- Keeps spray and fingers off a control board on top of a drone's gripper plate, outdoors under the belly.
- Datum: the middle of the board's upper face.
- Board: 56 × 70 mm, 1.6 mm thick, parts on its underside. Solder tails above it are under 2 mm.
- Held by four M3 × 10 screws from above at (±24, ±31), through the board into standoffs below. They can hold this part too, and need at least 4 mm of thread.
- The plate lies 7.7 mm below the datum. It is 77 mm wide here, and has an open 8 mm hole at (13, 10), through which a sensor on the board looks down.
- Leads, both under the board: one of 3.5 mm leaves at the −x side, y 18; one of 2 mm at the +y end, x 0.
- Room: 12 mm above the datum; 43 mm toward −y, where screw heads stand.
- Water that gets in must get out.
- Load: its own weight, shaken at 3 g.
- 300 a year.

At 300 a year a small cover without load doesn't earn a mould. I print it in ASA, which stands sun and rain. It lies on its flat roof, so walls and bosses grow upward and need no supports.

Inside it is 62 × 76 mm, 3 mm clear of the board all round. Walls and roof are 1.25 mm. The skirt ends 7.5 mm below the datum and leaves a 0.2 mm gap over the plate. Surface tension holds water in so narrow a gap, so it drains through the plate's 8 mm hole and the notches for the leads, which are open down to the plate.

Four bosses, 7 mm across and 2.2 mm high, stand on the board round its own screws. They keep the roof off the solder tails, and no extra fasteners are needed. Boss, roof and board take 5.05 mm of the 10 mm screw, which leaves 4.95 mm for the standoff.

Two notches in the skirt, 4 and 3 mm wide, let the leads out below the board, so water that runs down the walls doesn't reach its upper face. The roof's edge has a 0.5 mm chamfer.

The model, in CadQuery:

```python
"""Board hood. Shuts the carrier board in, down to the plate. The origin is on the board's upper face."""

import cadquery as cq

CLEAR = {2.5: 2.9, 3: 3.4, 4: 4.5}  # ISO 273 medium
SIDES = (1, -1)


def corners(x, y):
    return [(sx * x, sy * y) for sx in SIDES for sy in SIDES]


PLATE = 1.9
BOARD_R = 3
BOARD_W = 56
BOARD_L = 70
BOARD_T = 1.6
BOARD_HOLES = (24, 31)
BOARD_STANDOFF = 8
BOARD_PLUG_Y = 18
HOOD_WALL, HOOD_ROOM, HOOD_BOSS, HOOD_DRAIN = 1.25, 3, (7, 2.2), 0.2

(boss, room), depth = HOOD_BOSS, BOARD_T + BOARD_STANDOFF - PLATE - HOOD_DRAIN
width, length = BOARD_W + 2 * HOOD_ROOM, BOARD_L + 2 * HOOD_ROOM

base = cq.Workplane("XY", origin=(0, 0, -depth))
cavity = (
    base.box(width, length, depth + room, centered=(True, True, False))
    .edges("|Z")
    .fillet(BOARD_R)
)
bosses = cq.Workplane("XY").pushPoints(corners(*BOARD_HOLES)).circle(boss / 2).extrude(room)
hood = (
    base.box(
        width + 2 * HOOD_WALL,
        length + 2 * HOOD_WALL,
        depth + room + HOOD_WALL,
        centered=(True, True, False),
    )
    .edges("|Z")
    .fillet(BOARD_R + HOOD_WALL)
    .faces(">Z")
    .chamfer(0.5)
    .cut(cavity)
    .union(bosses)
    .faces(">Z")
    .workplane(origin=(0, 0, 0))
    .pushPoints(corners(*BOARD_HOLES))
    .hole(CLEAR[3])
)
for x, y, notch in ((-width / 2, BOARD_PLUG_Y, 4), (0, length / 2, 3)):  # for the two leads
    hood = hood.cut(
        cq.Workplane("XY", origin=(x, y, -BOARD_T)).rect(notch, notch).extrude(-depth)
    )

result = hood
```
